- One of four feet under the sheet-steel base of a pedal valve that stands loose on a workshop floor. It must grip.
- Fixing: an M4 screw from below, with a flanged head 9.4 mm across and 2.2 mm high. It clamps the plate through a steel spacer, 7 mm across and 1 mm thick, which lies against the plate.
- Other screw heads hang 2.75 mm below the plate, which sags about 2 mm under a hard tread.
- Load: about 230 N on each front foot.
- Oil and dust, 5 to 40 °C.
- 12,000 a year.

Oil on the floor points to NBR, and 12,000 a year pays for a simple compression mould parted at the upper face.

The hanging heads and the sag need about 4.75 mm, and the rubber gives too: 230 N is about 1.4 MPa averaged over the foot's height, which at a modulus near 7 MPa (70 Shore A) squeezes it by about 1.4 mm. So the foot is 7 mm high, which leaves about 0.85 mm and still needs a loaded test. A 5 mm foot would have only 0.25 mm to spare and give about 0.9 mm: it would be up to 0.65 mm too low, and the heads could strike the floor.

The screw head sits in a 10 mm recess, 5.8 mm deep, and stays 3.8 mm above the floor. Above it a 1.2 mm web surrounds the 1 mm spacer: the screw clamps on steel and only nips the rubber by 0.2 mm, so the joint can't creep loose.

The foot is 19 mm across at the plate and tapers 10° toward the floor, with a 1 mm rounded edge. The ring that touches the floor is about 95 mm², so 230 N gives 2.4 MPa.

CAD program (build123d, mm):

```python
"""Foot."""

import math
from build123d import *

FOOT_D, FOOT_H, FOOT_TAPER = 19, 7, 10
FOOT_RECESS = 10
FOOT_WEB = 1.2
SPACER_D = 7
UP = (Align.CENTER, Align.CENTER, Align.MIN)


def slope(degrees):
    return math.tan(math.radians(degrees))


with BuildPart() as foot:
    Cone(FOOT_D / 2 - FOOT_H * slope(FOOT_TAPER), FOOT_D / 2, FOOT_H, align=UP)
    fillet(foot.edges().sort_by(Axis.Z)[0], 1)
    with Locations(Plane.XY.rotated((180, 0, 0))):
        CounterBoreHole(SPACER_D / 2 + 0.1, FOOT_RECESS / 2, FOOT_H - FOOT_WEB)

result = foot.part
```
